Flat 200 W heaters, 120 mm wide, 340 mm high and 3 mm thick, must lie tight against the 304 stainless back wall of an oven, and this part presses down one long side of a heater. From the heater's centre, its four M5 studs stand 45 mm to the side and 51.5 and 154.5 mm up and down; each ends 16 mm from the wall, has a 12 mm collar 2 mm high inside a 13.5 mm hole in the heater, and takes a nut with an 11.8 mm flange. A ceramic cap reaches 11 mm from the heater's centre line, a wall rib starts at 65 mm, the lagging leaves 20 mm above the wall, the sheath may reach 300 °C, and 1,800 pieces are needed a year.

A heater that lifts off the wall has to pass its heat across an air gap and runs hotter, so the pressure must reach the 103 mm stretches between studs. A flat strip would bow there. Folding its edges up into a channel 25 mm wide and 10 mm high raises the second moment of area from 7 to about 527 mm⁴, some 72 times.

The web lies on the heater for its full 340 mm. Its flat face, about 19 mm wide, bridges the 13.5 mm holes. As the stud collars end 1 mm below the heater's face, the nuts clamp the heater and not the collars. The flanges leave 22 mm between them for nut and socket, and end 13 mm above the wall, under the lagging.

I use 1.52 mm stainless steel 304, laser-cut and folded. Between the outer studs, carbon steel would grow about 0.4 mm less than the wall at 250 °C and use up most of the play in the 5.5 mm holes.

The part in CadQuery (millimetres):

```python
"""Back brace. x runs up the wall and z away from it; the origin lies on the heater's face, 45 mm to the side of the heater's centre."""

import cadquery as cq

T = 1.52  # sheet thickness
CLEAR = {3: 3.2, 4: 4.5, 5: 5.5, 6: 6.6, 8: 9}  # holes for screws
BACK_STUD_Z = [103 * (i - (4 - 1) / 2) for i in range(4)]
BRACE = (340, 25, 10)


def channel(length, width, height, t):
    """A folded U along x, its back on the XY plane; the inside radius is t."""
    inside = (
        cq.Workplane("XY", origin=(0, 0, t))
        .box(length, width - 2 * t, height, centered=(True, True, False))
        .edges("|X and <Z")
        .fillet(t)
    )
    return (
        cq.Workplane("XY")
        .box(length, width, height, centered=(True, True, False))
        .edges("|X and <Z")
        .fillet(2 * t)
        .cut(inside)
    )


studs = BACK_STUD_Z

length, width, height = BRACE
brace = (
    channel(length, width, height, T)
    .faces("<Z")
    .workplane(origin=(0, 0, 0))
    .pushPoints([(u, 0) for u in studs])
    .hole(CLEAR[5])
)

result = brace
```
